This part closes a submerged gear pump from below and carries its lower bearings and its strainer. Datum: drive axis and upper face; y points to the delivery side.

- Two gear shafts with journals 5.97 mm across and 8 mm long, at (0, 0) and (-10.3, 0), about 55 N each at 2700 rpm. No pressure may build under them.
- Oil trapped between the meshing teeth, midway between the axes, needs a way out.
- Oil is drawn up into a suction slot at (0, -16).
- A strainer cup, 50 mm bore and 17 mm high, closes over the lower end and must be sealed there. Its floor belongs 31.5 mm below the datum face. Two M3 screws at (0, ±9) hold it.
- Four M4 screws with 7 mm heads come from below at 45°, and two 4 mm dowels end here at 200° and 340°, all on a 40 mm circle.
- 3,000 a year, in mineral oil.

Like any plate beside running gears, this one needs a flat ground face and true bores, so it is turned from grey iron and ground. Both 6 mm bearings are reamed in one set-up with the dowel holes.

It is 54 mm across and 18.5 mm thick. The strainer overlaps it by 4 mm, so the strainer's floor comes to 18.5 - 4 + 17 = 31.5 mm. The overlap is a spigot of 49.5 mm with a 47.6 mm groove. An O-ring 1.5 mm thick fills the 1.2 mm left to the cup's bore, squeezed by a fifth. The M4 heads lie inside the spigot's edge, within the strainer.

Under each bearing a 2 mm hole drains into the strainer, which is the suction side. Two pockets, 3 mm across and 1 mm deep, lie either side of the line between the axes and release the trapped oil. The inlet is a 6 mm hole. The dowel holes are blind, which keeps the dowels in.

The model, in FreeCAD:

```python
"""End cover. z = 0 is its lower face; the datum face is at z = 18.5."""

from math import cos, radians, sin

import FreeCAD as App
import Part
from FreeCAD import Vector

PUMP_D = 54
END_T = 18.5
PLUG_D, PLUG_H, GROOVE_D, GROOVE_Z = 49.5, 4, 47.6, (1, 3.2)  # the end cover enters the strainer with an O-ring
CENTRES = 10.3
BEARING_D = 6
JOURNAL_L = 8
AXES = [(0, 0), (-CENTRES, 0)]
TRAP_D, TRAP_DEPTH, TRAPS = 3, 1, [(-CENTRES / 2, y) for y in (-2.55, 2.55)]
PUMP_PCD = 40
DOWEL_ANGLES = (200, 340)
DOWEL_D = 4
DOWEL_IN = 5
PORT_Y = 16
INLET_D = 6
STRAINER_SCREWS = [(0, -9), (0, 9)]
STRAINER_TAP = 8
DRAIN_D = 2


def circle_of(pcd, count=4, start=45):
    return [(pcd / 2 * cos(radians(start + k * 360 / count)), pcd / 2 * sin(radians(start + k * 360 / count))) for k in range(count)]


PUMP_HOLES, DOWELS = circle_of(PUMP_PCD), [circle_of(PUMP_PCD, 1, angle)[0] for angle in DOWEL_ANGLES]


def boss(d, z0, z1):
    return Part.makeCylinder(d / 2, abs(z1 - z0), Vector(0, 0, min(z0, z1)))


def cut_at(part, tool, places):
    for x, y in places:
        part = part.cut(tool.translated(Vector(x, y, 0)))
    return part


def bore(part, d, z0, z1, places):
    return cut_at(part, boss(d, z0, z1), places)


def drilled(part, d, z0, z1, places):
    direction = Vector(0, 0, 1 if z1 > z0 else -1)
    tip = Part.makeCone(d / 2, 0, 0.18 * d, Vector(0, 0, z1), direction)
    return cut_at(part, boss(d, z0, z1).fuse(tip), places)


def pump_disc(thickness):
    return bore(boss(PUMP_D, 0, thickness), 4.5, 0, thickness, PUMP_HOLES)


cover = pump_disc(END_T)
for d, (z0, z1) in ((PLUG_D, (0, PLUG_H)), (GROOVE_D, GROOVE_Z)):
    cover = cover.cut(boss(2 * PUMP_D, z0, z1).cut(boss(d, z0, z1)))
# oil that has passed the bearings goes back to the suction side
cover = bore(cover, DRAIN_D, 0, END_T, AXES)
for d, depth, places in ((BEARING_D, JOURNAL_L, AXES), (DOWEL_D, DOWEL_IN, DOWELS)):
    cover = bore(cover, d, END_T, END_T - depth - 1, places)
    cover = drilled(cover, d - 0.2, END_T, END_T - depth - 2, places)
# oil that is trapped between meshing teeth escapes here
cover = bore(cover, TRAP_D, END_T, END_T - TRAP_DEPTH, TRAPS)
cover = bore(cover, INLET_D, 0, END_T, [(0, -PORT_Y)])
# M3
cover = bore(cover, 3, 0, STRAINER_TAP, STRAINER_SCREWS)
cover = drilled(cover, 2.5, 0, STRAINER_TAP + 2, STRAINER_SCREWS)

result = cover.removeSplitter()
Part.show(result)
```
